- Holds the chest shells of a robot figure in place on its steel spine.
- Datum: the torso's axis, at the level of this part, which lies square to that axis.
- The shells are 2.8 mm ABS in a front and a rear half. Their hollow is about 270 mm wide here and reaches 110 mm ahead and 98 mm behind.
- The spine is a 30 mm square steel tube, 6.7 mm behind the axis and tilted 6° to it, fore and aft. A 4 mm cross pin in it supports the part from below.
- A driver must pass up through this level to screws at x = ±50 and ±75, in line with the spine. Several leads pass too.
- Load: a 50 N shove on the shoulder, from any side.
- 300 a year.

The shells are ABS, so a flat ABS plate can be cemented to them all round, and a router cuts any outline from sheet. A laser won't do: it melts and chars ABS this thick, and the fumes contain hydrogen cyanide. I use 5 mm: that gives the cement an edge to hold and keeps the plate stiff. The outline follows the hollow, less a small gap for cement.

The slot for the spine is 30.2 mm wide. Fore and aft it is 31 mm, because the tilted tube takes up 30 / cos 6° + 5 × tan 6° = 30.7 mm. A 3 mm cutter leaves 1.5 mm radii in the slot's corners, which clear the tube's own 2 mm ones.

On each side of the spine a window 80 mm wide and 116 mm long runs from x = 32 to 112. It clears both driver positions and leaves room for the leads. The 30 mm corner radii avoid sharp notches, where ABS would crack. About 23 mm of plate remains at the flanks, and 17 mm beside the slot.

The part in CadQuery (millimetres):

```python
"""Chest rib. Bonded on the spine, where it sits on a pin; the strips that back the shells' side seams end under it."""

import math
import cadquery as cq

LEFT = 1
RIGHT = -1
FRONT = -1
SIDES = (LEFT, RIGHT)
BOND = 0.15
TORSO_WALL = 2.8
WAIST_Z, LEAN = 1000, 6
BUST = [(880, 126, 116, 122, 2, 2), (920, 116, 104, 101, 2, 2), (960, 106, 96, 83, 2, 2), (1000, 100, 93, 71, 2, 2), (1035, 100, 91, 66, 2.05, 2.05), (1062, 106, 93, 66, 2.2, 2.1),
        (1105, 122, 101, 81, 2.4, 2.2), (1185, 138, 113, 101, 2.6, 2.3), (1240, 143, 101, 101, 2.5, 2.3), (1278, 140, 80, 92, 2.3, 2.2), (1300, 116, 66, 83, 2.1, 2.1),
        (1322, 74, 51, 70, 2, 2), (1345, 46, 39, 55, 2, 2), (1370, 39, 35, 47, 2, 2), (1386, 43, 50, 50, 2, 2), (1400, 52, 72, 57, 2, 2), (1425, 67, 84, 70, 2, 2),
        (1470, 85, 91, 87, 2.1, 2), (1515, 91, 95, 93, 2.1, 2)]
CROWN = 85
NECK_Z = 1370
RELIEF = [((48, 1056), (66, 1060), 23, -3.5), ((66, 1060), (80, 1071), 23, -3.5), ((27, 1105), (42, 1215), 26, 3.5)]
RIB_T, CHEST_RIB_Z = 5, 1185
SHOULDER = (188, 26, 1244)
SPINE = 30


def sin(degrees):
    return math.sin(math.radians(degrees))


def cos(degrees):
    return math.cos(math.radians(degrees))


DOME = [(math.sqrt(1 - f * f), f) for f in (0.97, 0.9, 0.8, 0.65, 0.5, 0.35, 0.2, 0.1)]


def ease(t):
    t = min(max(t, 0), 1)
    return t * t * (3 - 2 * t)


def faired(rows, step):
    """Rows at even steps, on curves that pass through the given ones and never overshoot them."""
    spans = [math.hypot(b[0] - a[0], max(abs(v - u) for u, v in zip(a[1:5], b[1:5]))) for a, b in zip(rows, rows[1:])]
    rates = [[(v - u) / h for u, v in zip(a, b)] for a, b, h in zip(rows, rows[1:], spans)]
    slopes = [rates[0], *([2 * p * q / (p + q) if p * q > 0 else 0 for p, q in zip(a, b)] for a, b in zip(rates, rates[1:])), rates[-1]]
    count, out = round(sum(spans) / step), []
    for i in range(count + 1):
        s, k = i * sum(spans) / count, 0
        while k < len(spans) - 1 and s > spans[k]:
            s, k = s - spans[k], k + 1
        t, h = s / spans[k], spans[k]
        out.append([a + (b - a) * ease(t) + h * t * (1 - t) * (p * (1 - t) - q * t) for a, b, p, q in zip(rows[k], rows[k + 1], slopes[k], slopes[k + 1])])
    return out


def oval(angle, fullness):
    size = (abs(cos(angle)) ** fullness + abs(sin(angle)) ** fullness) ** (-1 / fullness)
    return cos(angle) * size, sin(angle) * size


def relief(angle, height):
    """How far the torso's scoops and ridges move its skin, at an angle from +x."""
    here, lifts = cq.Vector(2 * abs((angle + 270) % 360 - 180), height), [0]  # 2 mm to the degree
    for (a0, h0), (a1, h1), width, lift in RELIEF:
        start, way = cq.Vector(2 * a0, h0), cq.Vector(2 * (a1 - a0), h1 - h0)
        along = min(max((here - start).dot(way) / way.dot(way), 0), 1)
        lifts.append(lift * ease(1 - (here - start - way * along).Length / width))
    return min(lifts) + max(lifts)


def upright_rings(rows, low, high, step, count, side, lift):
    """Level sections between two heights. Each starts opposite the side that is kept."""
    rings = []
    for height, half, front, back, full_front, full_back in faired(rows, step):
        if low <= height <= high:
            rings.append([])
            for angle in (360 * k / count - 90 * side for k in range(count)):
                u, v = oval(angle, full_back if sin(angle) > 0 else full_front)
                more = lift(angle, height)
                rings[-1].append(cq.Vector((half + more) * u, ((back if v > 0 else front) + more) * v, height))
    return rings


def hull(rings, inset):
    """A smooth solid through the rings, with its whole skin set in by inset."""
    wires, count = [], len(rings[0])
    for i, ring in enumerate(rings):
        below, above = rings[max(i - 1, 0)], rings[min(i + 1, len(rings) - 1)]
        spots = [p - (ring[(k + 1) % count] - ring[k - 1]).cross(above[k] - below[k]).normalized() * inset for k, p in enumerate(ring)]
        if i in (0, len(rings) - 1):
            middle = sum(spots, cq.Vector()) * (1 / count)
            normal = (ring[count // 3] - ring[0]).cross(ring[count // 2] - ring[0]).normalized()
            spots = [p - normal * (p - middle).dot(normal) for p in spots]
        wires.append(cq.Wire.assembleEdges([cq.Edge.makeSpline(spots[1:], parameters=list(range(count - 1))), cq.Edge.makeLine(spots[-1], spots[1])]))
    return cq.Solid.makeLoft(wires)


def bust_body(side, inset, low, high):
    top = BUST[-1]
    crown = [(top[0] + CROWN * rise, *(v * f for v in top[1:4]), *top[4:]) for rise, f in DOME]
    return hull(upright_rings(BUST + crown, low, high, 8, 48, side, relief), inset)


def rib_outline(inside, height, count=40):
    """The largest flat rib that fits a hollow, with room for the cement."""
    def reach(angle, z):
        ray = cq.Edge.makeLine(cq.Vector(0, 0, z), cq.Vector(300 * cos(angle), 300 * sin(angle), z))
        return sum(edge.Length() for edge in ray.intersect(inside).Edges())

    points = []
    for angle in (360 * k / count for k in range(count)):
        radius = min(reach(angle, height + way * RIB_T / 2) for way in (1, -1)) - BOND / 2
        points.append((radius * cos(angle), radius * sin(angle)))
    return points


spine_y = (SHOULDER[1] - (CHEST_RIB_Z - WAIST_Z) * sin(LEAN)) / cos(LEAN)
outline = rib_outline(bust_body(FRONT, TORSO_WALL, BUST[0][0], NECK_Z + 20), CHEST_RIB_Z, 72)

# for the cables and the driver of the arm screws
windows = (
    cq.Workplane("XY")
    .pushPoints([(side * 72, 0) for side in SIDES])
    .box(80, 116, 2 * RIB_T)
    .edges("|Z")
    .fillet(30)
)

rib = (
    cq.Workplane("XY")
    .spline(outline, periodic=True, makeWire=True)
    .extrude(RIB_T / 2, both=True)
    .cut(cq.Workplane("XY").box(SPINE + 0.2, SPINE + 1, 2 * RIB_T).translate((0, spine_y, 0)))
    .cut(windows)
)

result = rib
```
